- Part: the spinning top of a miniature outrunner motor. It joins shaft, magnet ring and propeller.
- Datum: motor axis, z up from the motor's mounting face.
- Shaft: 1.5 mm, ground, with a 2.3 mm collar whose top is at z = 8.5. The bell has to stop there.
- Propeller: seats at z = 11.
- Steel ring below: 12.3 mm bore, 13.5 mm outside, top at z = 7.6; bonded.
- Magnets in that ring: twelve at 30 degree steps, each 23 degrees wide, tops at z = 7.1. They need spacing evenly.
- Inside, standing still: a stator 11 mm across up to z = 7.1, windings within a 5 mm radius up to z = 7.8, and a 5 mm tube up to z = 8.2.
- Duty: 7 mN m, 1.2 N of lift, up to 67,200 rpm (unloaded, 8000 rpm per volt on a full 8.4 V pack). The windings need air.
- 2,000 a year.

At this speed the magnet ring must run true to the shaft. The bell is therefore turned from 6061 bar with a stub to hold it by, and the spigot and shaft hole are cut in one chucking. A floating reamer then sizes the hole.

The hole is 1.48 mm for a press on the 1.5 mm shaft, 2.5 mm long, with a 0.2 mm lead-in. The press ends on the collar, so the height needs no gauge.

The spigot is 12.26 mm across, which leaves room for the bond. Below it stand twelve teeth 0.8 mm high, with pockets 24 degrees wide between them. They space the magnets and stop their tops, and clear the stator by 0.2 mm.

The top slopes from a 5 mm propeller seat to the rim. Four openings between spokes 1.2 mm wide let air reach the windings. The finished bell is anodised with the shaft hole plugged: the coating would close the hole by up to 0.01 mm, and the press is only 0.02 mm.

The model, in FreeCAD:

```python
"""Bell."""

import math
import FreeCAD as App
import Part
from FreeCAD import Vector

CAN_D, CAN_Z, CAN_H = 13.5, 4, 3.6
CAN_BORE = 12.3                                           # a wall of 0.6 carries the magnets' flux under 1.7 T
SHAFT_D = 1.5
POLES = 12
MAGNET_ARC = 23
BOND = 0.04                                               # on the diameter of a bonded seat
BELL_BORE = SHAFT_D - 0.02
COMB_H, COMB_PLAY = 0.8, 1                                # teeth on the bell space the magnets, within so many degrees
BELL_RIM_Z, BELL_RIM_D, BELL_KNEE_Z, BELL_KNEE_D = 8.3, 12.4, 9.4, 10.6
BELL_NECK_Z, BELL_HUB_D, SEAT_Z = 10.4, 5, 11
SPIGOT_H, RECESS_D, ROOF_D, ROOF_Z = 0.5, 11.4, 10, 8.5
SPOKES, SPOKE_W, VENT_IN_D, VENT_OUT_D, VENT_R = 4, 1.2, 5.4, 11.6, 0.6
BELL_LEAD_IN = 0.2


def turned(x, y, angle):
    a = math.radians(angle)
    return x * math.cos(a) - y * math.sin(a), x * math.sin(a) + y * math.cos(a)


RIM_Z = CAN_Z + CAN_H
COMB_Z = RIM_Z - SPIGOT_H - COMB_H
BELL_TOP = [(BELL_HUB_D / 2, SEAT_Z), (BELL_HUB_D / 2, BELL_NECK_Z), (BELL_KNEE_D / 2, BELL_KNEE_Z), (BELL_RIM_D / 2, BELL_RIM_Z), (CAN_D / 2, BELL_RIM_Z)]
BELL_SPIGOT = [((CAN_BORE - BOND) / 2, COMB_Z), ((CAN_BORE - BOND) / 2, RIM_Z), (CAN_D / 2, RIM_Z)]
BELL_RECESS = [(RECESS_D / 2, COMB_Z), (RECESS_D / 2, ROOF_Z - (RECESS_D - ROOF_D) / 2), (ROOF_D / 2, ROOF_Z)]
MAGNET_POCKET = [(ROOF_D / 2, -COMB_PLAY / 2), (CAN_D / 2 + 1, -COMB_PLAY / 2), (CAN_D / 2 + 1, MAGNET_ARC + COMB_PLAY / 2), (ROOF_D / 2, MAGNET_ARC + COMB_PLAY / 2)]   # radius, angle


def around(shape, count):
    return [shape.rotated(Vector(0, 0, 0), Vector(0, 0, 1), i * 360 / count) for i in range(count)]


def bell_vents():
    ring = Part.makeCylinder(VENT_OUT_D / 2, SEAT_Z).cut(Part.makeCylinder(VENT_IN_D / 2, SEAT_Z))
    # one vent fills the quarter between two spokes
    quarter = Part.makeBox(CAN_D / 2, CAN_D / 2, SEAT_Z, Vector(SPOKE_W / 2, SPOKE_W / 2, 0))
    vent = ring.common(quarter)
    vent = vent.makeFillet(VENT_R, [e for e in vent.Edges if e.BoundBox.ZLength > SEAT_Z / 2])
    return around(vent, SPOKES)


bore = [(BELL_BORE / 2 + BELL_LEAD_IN, ROOF_Z), (BELL_BORE / 2, ROOF_Z + BELL_LEAD_IN), (BELL_BORE / 2, SEAT_Z)]
outline = BELL_TOP + BELL_SPIGOT[::-1] + BELL_RECESS + bore
profile = Part.Face(Part.makePolygon([Vector(r, 0, z) for r, z in outline + outline[:1]]))
part = profile.revolve(Vector(0, 0, 0), Vector(0, 0, 1), 360)
part = part.cut(bell_vents())

# a pocket for the end of each magnet
corners = [Vector(*turned(r, 0, a), COMB_Z) for r, a in MAGNET_POCKET]
pocket = Part.Face(Part.makePolygon(corners + corners[:1])).extrude(Vector(0, 0, COMB_H))
part = part.cut(around(pocket, POLES))

result = part.removeSplitter()
Part.show(result)
```
